The inner end of a drone's plug-in rear arm rests in this block. X runs outward along the arm from its inner end; Y is measured from its axis toward the tank.

- Arm end: 39.95 mm across for 22 mm, with a notch below for a 4 mm key pin at X 3 and a hole above for an M4 lock screw at X 10.
- Load: 1,485 N, vertical, either way.
- Plates lie 24 mm above and below the axis.
- A connector flange sits at X -2, with two M3 screws at opposite corners, 17 mm across and 17 up or down.
- A side wall at 34 degrees to the axis takes two M3 screws at X 15.1, Y -27.6, 28 apart in height.
- A wall lies at Y 35. A rubber cable seal, 12 wide and 24 high, passes at Y 28.9.
- An O-ring 40 x 2 seals the arm, IP67.
- 2,000 a year, half of them mirrored.

Threads on four sides and a close bore point to metal, so I mill the block from 6061 plate, 24 mm thick along the arm and 48 high. It fills the space between the plates and takes two M4 screws from each, which carry the 1,485 N.

The bore is 40.1 mm, with a 0.5 mm lead-in at the mouth. The O-ring's groove, 43.2 mm across and 2.8 wide, lies 5 mm inside the mouth. Behind it come the lock screw and the key pin.

One corner is cut at 34 degrees for the side wall. The opposite side has an open notch for the cable seal. That leaves 2.85 mm of metal to the bore and 1.3 mm at the groove, which only has to hold the O-ring.

Pin and lock holes are drilled both above and below. Turned over, the same block serves the other side, so one part covers all 2,000.

CAD program (OpenSCAD, mm):

```openscad
// Root block. Drilled alike above and below, so that it serves left and right.
// The arm's inner end, X 0 in the brief, lies at x = -140 here.

$fn = 96;
eps = 0.1;

SIDES = [1, -1];
GAP = 48;
WALL_T = 3;
SIDE_X = 149;
SIDE_SCREW_Y = -113;
SIDE_SCREW_Z = 14;
ARM_SWEEP = 34;
BORE = 40.1;
LEAD_IN = 0.5;
RING_AT = [193, 6];
REAR_ROOT = -140;
FLANGE_SCREW = 17;
LOCK_AT = 10;  // the lock screw's tip stands 3 deep in the hole of the arm end
PIN_D = 4;
PIN_L = 8;
NOTCH = [4.2, 5];
PIN_SEAT = NOTCH[1] - PIN_D / 2;
PIN_HOLE = PIN_D - 0.03;
GROOVE_D = 43.2;  // for an O-ring 40 x 2
GROOVE_W = 2.8;
GROOVE_X = -5;
BLOCK_THREAD = 8.5;
SMALL_THREAD = 7;
ROOT_FACE = -118;
ROOT_BACK = -142;
ROOT_Y = [-32, 34.9];
ROOT_BLOCK = [
    [ROOT_FACE, -22.9],
    [ROOT_FACE, ROOT_Y[1]],
    [ROOT_BACK, ROOT_Y[1]],
    [ROOT_BACK, ROOT_Y[0]],
    [-131.5, ROOT_Y[0]]
];
ROOT_SCREWS = [[-136, -26], [-135, 27]];
LEAD_Y = 28.9;
SEAL = [10, 12, 24];

// A hole down from z = 0.
module hole(d, depth) {
    translate([0, 0, -depth])
        cylinder(d = d, h = depth + eps);
}

module side_screws() {
    rotate([0, 0, ARM_SWEEP - 90])
        for (s = SIDES)
            translate([SIDE_X - WALL_T - RING_AT[0], SIDE_SCREW_Y - RING_AT[1], s * SIDE_SCREW_Z])
                rotate([0, 90, 0])
                    children();
}

module plate_faces(points) {
    for (p = points, s = SIDES)
        translate([p[0], p[1], s * GAP / 2])
            rotate([90 - s * 90, 0, 0])
                children();
}

// The room of a tube from x0 to x1, with a lead-in at x1 and a groove for the O-ring.
module arm_bore(x0, x1, groove, d = BORE) {
    r = d / 2;
    a = groove - GROOVE_W / 2;
    b = groove + GROOVE_W / 2;
    rotate([0, 90, 0])
        rotate_extrude($fn = 192)
            polygon([
                [0, x0 - eps],
                [r, x0 - eps],
                [r, a],
                [GROOVE_D / 2, a],
                [GROOVE_D / 2, b],
                [r, b],
                [r, x1 - LEAD_IN],
                [r + LEAD_IN, x1],
                [r + LEAD_IN, x1 + eps],
                [0, x1 + eps]
            ]);
}

// Two opposite corners of an arm socket's flange.
module flange_screws(x) {
    for (s = SIDES)
        translate([x, s * FLANGE_SCREW, -s * FLANGE_SCREW])
            rotate([0, -90, 0])
                children();
}

// The way of the battery leads past the arm.
module lead_notch() {
    translate([LEAD_Y - SEAL[1] / 2, -SEAL[2] / 2])
        offset(r = 5.5)
            offset(delta = -5.5)
                square([2.5 * SEAL[1], SEAL[2]]);
}

difference() {
    translate([0, 0, -GAP / 2])
        linear_extrude(GAP)
            polygon(ROOT_BLOCK);

    arm_bore(ROOT_BACK, ROOT_FACE, ROOT_FACE + GROOVE_X);

    translate([ROOT_BACK - eps, 0, 0])
        rotate([90, 0, 90])
            linear_extrude(ROOT_FACE - ROOT_BACK + 2 * eps)
                lead_notch();

    plate_faces(ROOT_SCREWS) hole(4, BLOCK_THREAD);
    side_screws() hole(3, SMALL_THREAD);
    flange_screws(ROOT_BACK) hole(3, SMALL_THREAD);
    plate_faces([[REAR_ROOT + PIN_SEAT, 0]]) hole(PIN_HOLE, PIN_L);
    plate_faces([[REAR_ROOT + LOCK_AT, 0]]) hole(4, PIN_L);
}
```
